For moving a farm drone of up to 64 kg by hand, a small wheel sits behind each rear leg and touches the ground only when the aircraft is tipped back. The leg is a 28 mm round tube, open at its top end during assembly, with a 4.3 mm hole drilled across it, parallel to the wheel's axle; measured from the point where that hole crosses the leg's axis, the wheel's centre is 52 mm down the leg and 56 mm away from it, and the wheel is 44 mm across, 20 mm wide and turns on a 6 mm grooved pin 28 mm long. Design the part that joins them for 315 N on each wheel plus bumps, in mud and fertiliser, 60,000 a year.

Because the tube's end is open at assembly, the bracket can be a closed sleeve that slides on, stronger than a split clamp and one piece fewer. It is 44 mm long and 35 mm across, and one M4 cross bolt keeps it from sliding or turning.

Two cheeks run from the sleeve to the wheel, so the axle is held on both sides. They are about 4 mm thick and start 20.2 mm apart, opening slightly toward the wheel so that the core draws out. Each carries about 158 N. In the worst direction the lever is about 49 mm, and a cheek 19 mm deep where it leaves the sleeve sees about 32 MPa. That leaves room for bumps in PA6-GF30, which doesn't corrode in fertiliser.

It is injection moulded, with cores that meet in the middle of the sleeve. The axle holes are 5.95 mm, so the grooved pin bites and needs no nut.

The model, in build123d:

```python
"""Wheel bracket. x down the leg, y away from it to the wheel."""

import math
from build123d import *

SKID_D = 28
SLEEVE_D = 35
SLEEVE_L = 44
WHEEL_AT = (52, 56)
WHEEL_W = 20
X = Vector(1, 0, 0)
Z = Vector(0, 0, 1)
CUT = Mode.SUBTRACT


def tan(degrees):
    return math.tan(math.radians(degrees))


def peg(at, along, d, length, draft=0):
    """A round boss or bore, d across at its foot, that narrows by its draft."""
    foot = Plane(Vector(at), z_dir=Vector(along))
    return Solid.make_cone(d / 2, d / 2 - length * tan(draft), length, foot) if draft else Solid.make_cylinder(d / 2, length, foot)


def outline(points, r=0):
    face = Face(Wire.make_polygon([(*p, 0) for p in points]))
    face = face if face.normal_at().Z > 0 else Face(Wire.make_polygon([(*p, 0) for p in points[::-1]]))
    return face.fillet_2d(r, face.vertices()) if r else face


def rect(x0, x1, y0, y1):
    return [(x0, y0), (x1, y0), (x1, y1), (x0, y1)]


def slab(points, z0, z1, draft=0, r=0):
    """An outline with round corners at z0, drawn to z1 and narrowing by its draft."""
    if z1 < z0:
        return slab(points, -z0, -z1, draft, r).mirror(Plane.XY)
    face = Pos(0, 0, z0) * outline(points, r)
    return Solid.extrude_taper(face, Z * (z1 - z0), draft) if draft else Solid.extrude(face, Z * (z1 - z0))


def block(x0, x1, y0, y1, z0, z1):
    return Solid.make_box(x1 - x0, y1 - y0, z1 - z0, Plane((x0, y0, z0)))


SLEEVE_FLAT = 18.5


def sleeve_cores():
    """Two cores that meet in the middle of a sleeve on a leg; the leg lies along x."""
    return [peg((0, 0, 0), X * s, SKID_D + 0.1, 100, -0.55) for s in (1, -1)]


def sleeve():
    return peg((-SLEEVE_L / 2, 0, 0), X, SLEEVE_D, SLEEVE_L).fuse(*[peg((0, 0, s * 14), Z * s, 12, SLEEVE_FLAT - 14, 8) for s in (1, -1)])


AXLE_D = 6
FORK_GAP = WHEEL_W / 2 + 0.1
FORK_HALF = 14.5


def wheel_fork_core():
    return Plane.XZ.location * slab(rect(-21, 120, -FORK_GAP, FORK_GAP), -4, -120, -0.55) - peg((-30, 0, 0), X, SLEEVE_D, 30 + SLEEVE_L / 2) - block(SLEEVE_L / 2, 130, 0, 15.5, -20, 20)


cheek = [(-17, 6), (21, 6), (21.5, 16.5), (WHEEL_AT[0] + 14, WHEEL_AT[1] + 2), (WHEEL_AT[0] - 3, WHEEL_AT[1] + 14)]
with BuildPart() as bracket:
    add([slab(cheek, 0, s * FORK_HALF, 1.5, 4) for s in (1, -1)])
    add(wheel_fork_core(), mode=CUT)
    add(sleeve())
    add(sleeve_cores(), mode=CUT)
    add([*[peg(Z * s * 20, Z * -s, 4.9, 20, 1) for s in (1, -1)], peg((*WHEEL_AT, -20), Z, AXLE_D - 0.05, 40)], mode=CUT)

result = bracket.part
```
